This handle switches a household circuit breaker: one finger, pressing with up to 30 N, turns it 76° on a fixed 2 mm pin, and a wire link carries the motion to the contacts. From the pin's axis, the housing gives a slot 8.2 mm wide and 8.3 mm in radius between cheeks of 9.3 mm radius, hollow inside with bosses 13 mm apart; its ends stop the stem 2.2 mm either side of its centre line. The link's 1.5 mm leg enters from one side, 6.4 mm out and 73° ahead of the stem toward ON, to 1 mm from the middle plane, a return spring 5.8 mm across pushes there from the other side, and a 2 mm tie bar enters the grip 11.5 mm out; breakers stand at 17.8 mm pitch, and 2,000,000 a year are built.

A finger wants a wide grip, but only 8.2 mm is free between the cheeks. So a drum and stem 7.8 mm wide carry a grip of 16.8 mm. The grip starts 9.6 mm from the axis, 0.3 mm outside the cheeks, and stays 0.5 mm inside the module's pitch on each side.

It is injection moulded in glass-filled PBT, which holds its size in damp air and so keeps the drum's 0.2 mm of play per side.

The 4.4 mm stem meets the stops. At the drum's edge a 30 N push gives 30 × 5.4 / 25 = 6.5 MPa.

Pockets on both faces leave a 2 mm web and a 1.4 mm rim, and make room for the spring round the 4.2 mm hub. Bosses 3.6 mm wide stand at the crank: one has a 1.6 mm blind hole for the link, the other takes the spring's leg. The tie bar's blind socket also cores the grip, which would otherwise be a solid bar of about 3.8 × 5.5 mm.

The model, in CadQuery:

```python
"""Handle."""

from math import cos, radians, sin
import cadquery as cq

DRAFT = 0.6
PLAY = 0.1
WALL = 1.4
PIN_BORE = 2.1
DRUM_R, DRUM_HALF, STEM_T, GRIP_HALF = 8, 3.9, 4.4, 8.4
OFF_ANGLE = 210
TIE_BAR_R = 11.5
CRANK_R, CRANK_ANGLE = 6.4, 137  # ends 14 degrees past dead centre: 38 N mm against the handle spring's 7
LINK_D = 1.5
LINK_FOOT = 1
HUB_R = 2.1
HUB_END = 6.3
CRANK_BOSS = 1.8


def polar(radius, angle):
    return radius * cos(radians(angle)), radius * sin(radians(angle))


TIE_BAR = polar(TIE_BAR_R, OFF_ANGLE)
CRANK = polar(CRANK_R, CRANK_ANGLE)

stem = cq.Plane(origin=(0, 0, 0), xDir=(*polar(1, OFF_ANGLE), 0), normal=(0, 0, 1))

handle = cq.Workplane("XY").circle(DRUM_R).extrude(DRUM_HALF, taper=DRAFT)
handle = handle.union(cq.Workplane(stem).moveTo(11 / 2, 0).rect(11, STEM_T).extrude(DRUM_HALF, taper=DRAFT))

grip = (
    cq.Sketch()
    .polygon([(9.6, -1.7), (11.2, -2.9), (13.4, -2.3), (13.4, 2.3), (11.2, 2.9), (9.6, 1.7), (9.6, -1.7)])
    .vertices("<X").fillet(0.6).reset()
    .vertices(">X").fillet(1).reset()
    .vertices("<Y or >Y").fillet(1.5).reset()
)
handle = handle.union(cq.Workplane(stem).placeSketch(grip).extrude(GRIP_HALF, taper=DRAFT))

for across, half in ((-1.1, 6.5), (0, 5), (1.1, 3.5)):  # ribs on the grip
    handle = handle.union(cq.Workplane(stem).moveTo(13.35, across).circle(0.45).extrude(half, taper=DRAFT))

# pocket in the drum, around the crank boss
drum_top = cq.Workplane("XY", origin=(0, 0, DRUM_HALF))
pocket = drum_top.circle(DRUM_R - WALL).extrude(1 - DRUM_HALF, taper=DRAFT)
boss = (
    cq.Workplane("XY", origin=(0, 0, DRUM_HALF))
    .moveTo(*CRANK)
    .circle(CRANK_BOSS)
    .extrude(1 - DRUM_HALF, taper=-DRAFT)
)
handle = handle.cut(pocket.cut(boss))

handle = handle.union(cq.Workplane("XY").circle(HUB_R).extrude(HUB_END, taper=DRAFT))
handle = handle.mirror("XY", union=True)

# tie bar socket; it cores the grip
handle = handle.cut(
    cq.Workplane("XY", origin=(0, 0, GRIP_HALF))
    .moveTo(*TIE_BAR)
    .circle(1.2)
    .extrude(2 - 2 * GRIP_HALF, taper=DRAFT)
)
handle = handle.cut(cq.Workplane("XY").circle(PIN_BORE / 2).extrude(GRIP_HALF, both=True))
handle = handle.cut(
    cq.Workplane("XY", origin=(0, 0, DRUM_HALF))
    .moveTo(*CRANK)
    .circle((LINK_D + PLAY) / 2)
    .extrude(-(DRUM_HALF - LINK_FOOT + PLAY))
)

result = handle
```
